Between two stages of a coolant pump, a partition must separate the turning impeller from the return flow above it and hold the shaft's bearing housing, which locates with a 21 mm spigot under a 22 mm body. Six guide vanes, 5.5 mm high and reaching out to a radius of 36.7 mm, hang from the chamber floor above; the impeller's top turns 9 mm below that floor, and the chamber's bore is 85.4 mm. Coolant has to pass round the partition's edge. The bearing passes on a side load of about 30 N, and one is needed in each of 8,000 pumps a year.

A flat disc does this job, since the vanes tie it to the chamber floor and stiffen it. I stamp it from 1 mm 304 sheet, which takes the laser welds of the vanes and the weld of the housing. Under the vanes it leaves 9 − 5.5 − 1 = 2.5 mm to the impeller.

The outside is 76 mm. That supports the vanes to their ends and leaves a ring 4.7 mm wide, about 1,190 mm², for the coolant to turn upward.

The centre hole is 21.1 mm, so the spigot drops in with 0.1 mm of play and the housing's body rests on the edge. Hole and rim come from one stroke of a compound die, so they are concentric. Final alignment comes from boring the housing after welding.

CAD program (build123d, mm):

```python
"""Bearing plate."""

from build123d import *

PLATE_T = 1
GUIDE_D = 76
HOUSING_SPIGOT = 21
HOUSING_PLAY = 0.1
BASE = (Align.CENTER, Align.CENTER, Align.MIN)
bore = HOUSING_SPIGOT + HOUSING_PLAY
outside = GUIDE_D
height = PLATE_T
edge = 0
lead = 0

with BuildPart() as part:
    Cylinder(outside / 2, height, align=BASE)
    Cylinder(bore / 2, height, align=BASE, mode=Mode.SUBTRACT)
    for size, circles in ((edge, -1), (lead, 0)):
        if size:
            chamfer(part.edges().filter_by(GeomType.CIRCLE).group_by(SortBy.RADIUS)[circles], size)

result = part.part
```
